On the roof of an outdoor load bank, a proximity switch checks that a hinged steel lid stands upright. The switch is screwed up through the roof from indoors. This part covers it, so that no hole is open to rain. Heights are from the roof's upper face, on the switch's axis.

- Switch: M18, non-flush, face at 34. It feels magnetic metal only, with an assured range of 6.5.
- The upright lid's rim stands 38.2 high over the axis. Nothing here may be higher than 37.
- A hinge rail, 30 high, begins 34 from the axis. It is welded to the roof after this part.
- The roof is 3 mm mild steel, and the joint to it must be watertight for good.
- The switch must still feel the lid through this part.
- Needed: 160 a year.

The switch ignores non-magnetic metal, so a closed cap of austenitic stainless steel can stay between it and the lid. That avoids any seal on the roof: the cap is simply welded all round.

The heights leave little to share out. The lid's rim is 4.2 mm above the switch's face, inside the assured 6.5. Between them go 0.5 mm of air, a top skin of 1.5 mm and about 2 mm of clearance to the lid. That makes the cup 36 mm high with a flat-bottomed bore 34.5 mm deep.

The bore is 30 mm wide and leaves 6 mm round the switch. The outside is 50 mm, 9 mm short of the hinge rail, and gives a foot 10 mm wide for the weld to the roof. A torch does not reach down into those 9 mm, so the weld is closed before the rail goes on. The cup is turned from bar. Its top is faced first; then it is seated on that face, and bore and inner floor are cut from the open end, so the thin skin comes out even.

CAD program (OpenSCAD, mm):

```openscad
// Sensor cup. Welded all round over a lid's sensor, which is screwed in from the room and feels the lid through its non-magnetic top: no hole is open to the weather

$fn = 96;

PLATE = 3;
EAVES = 2060;
ROOF_Z = EAVES + PLATE;
CUP_D = 50;
CUP_BORE = 30;
CUP_TOP = 2099;
CUP_SKIN = 1.5;
eps = 0.01;

module boss(d, z0, z1) {
    translate([0, 0, z0])
        cylinder(d = d, h = z1 - z0);
}

difference() {
    boss(CUP_D, 0, CUP_TOP - ROOF_Z);
    boss(CUP_BORE, -eps, CUP_TOP - ROOF_Z - CUP_SKIN);
}
```
